Four of these stand under the corners of a living-room cabinet, so we need 1,200 a year. The datum is the outer vertical corner, at floor level.

Two horizontal steel rails, 22 mm square with 2 mm corner radii, meet each leg at right angles. Their outer faces are flush with the leg's, their tops are at 243 and their undersides at 221. The joint has to be stiff, because nothing else braces the stand.

A bought levelling foot goes underneath: a hexagon pad 12 across and 6 high, on an M6 stud 20 long. It is wound out by up to 8 mm.

The loaded cabinet weighs 1,080 N, and on an uneven floor two legs may carry it all. Dragging adds 100 N sideways at each foot. The leg should look slender towards the floor, with straight outer lines. There is no budget for forming tools.

Strength asks for little here. With 100 N at the floor, the highest bending stress comes about 150 mm up, where the leg is 20.6 mm square: 100 x 147 x 6 / 20.6³ = 10 MPa. Looks, the thread and the labour decide.

I mill the leg from solid S235 bar. Folded sheet would be lighter than its 0.75 kg, but leaves two long seams to weld and dress on every leg.

Only the two inner faces taper, from 24 mm under the rails to 14 at the foot, so the outer lines stay straight. The head is 28 mm square, and the rails butt on it for welding. A 4 mm radius, left by the cutter, leads from the taper into the head. The outer corner has the rails' 2 mm radius.

The M6 thread is central in the foot, with 4 mm of steel round it. It is 22 deep and takes the whole stud; wound out by 8, the stud keeps 12 mm in.

CAD program (FreeCAD, mm):

```python
"""Leg. Solid, its outer corner on the z axis; the rails butt on its square head."""

import FreeCAD as App
import Part
from FreeCAD import Vector

STAND_H = 243
LEG_NECK, LEG_FOOT = 24, 14  # the two inner faces taper
LEG_R, BLEND_R = 2, 4  # the outer corner, and where a leg runs into a rail
RAIL = 22
GLIDE_H = 6
GLIDE_D, GLIDE_TAP, GLIDE_CORE, GLIDE_DRILL = 6, 22, 5, 25
LEG_HEAD, NECK_Z = LEG_NECK + BLEND_R, STAND_H - RAIL


def edges_at(shape, middle):
    return [e for e in shape.Edges if e.CenterOfMass.isEqual(middle, 1e-4)]


leg = Part.makeBox(LEG_HEAD, LEG_HEAD, STAND_H - GLIDE_H, Vector(0, 0, GLIDE_H))
leg = leg.makeFillet(LEG_R, edges_at(leg, Vector(0, 0, (GLIDE_H + STAND_H) / 2)))

profile = Part.makePolygon([
    Vector(LEG_FOOT, -LEG_HEAD, GLIDE_H),
    Vector(2 * LEG_HEAD, -LEG_HEAD, GLIDE_H),
    Vector(2 * LEG_HEAD, -LEG_HEAD, NECK_Z),
    Vector(LEG_NECK, -LEG_HEAD, NECK_Z),
    Vector(LEG_FOOT, -LEG_HEAD, GLIDE_H),
])
taper = Part.Face(profile).extrude(Vector(0, 2 * LEG_HEAD, 0))
taper = taper.makeFillet(BLEND_R, edges_at(taper, Vector(LEG_NECK, 0, NECK_Z)))
leg = leg.cut(taper)
leg = leg.cut(taper.mirror(Vector(0, 0, 0), Vector(1, -1, 0)))

glide = Vector(LEG_FOOT / 2, LEG_FOOT / 2, GLIDE_H)
leg = leg.cut(Part.makeCylinder(GLIDE_D / 2, GLIDE_TAP, glide))
leg = leg.cut(Part.makeCylinder(GLIDE_CORE / 2, GLIDE_DRILL, glide))

result = leg.removeSplitter()
Part.show(result)
```
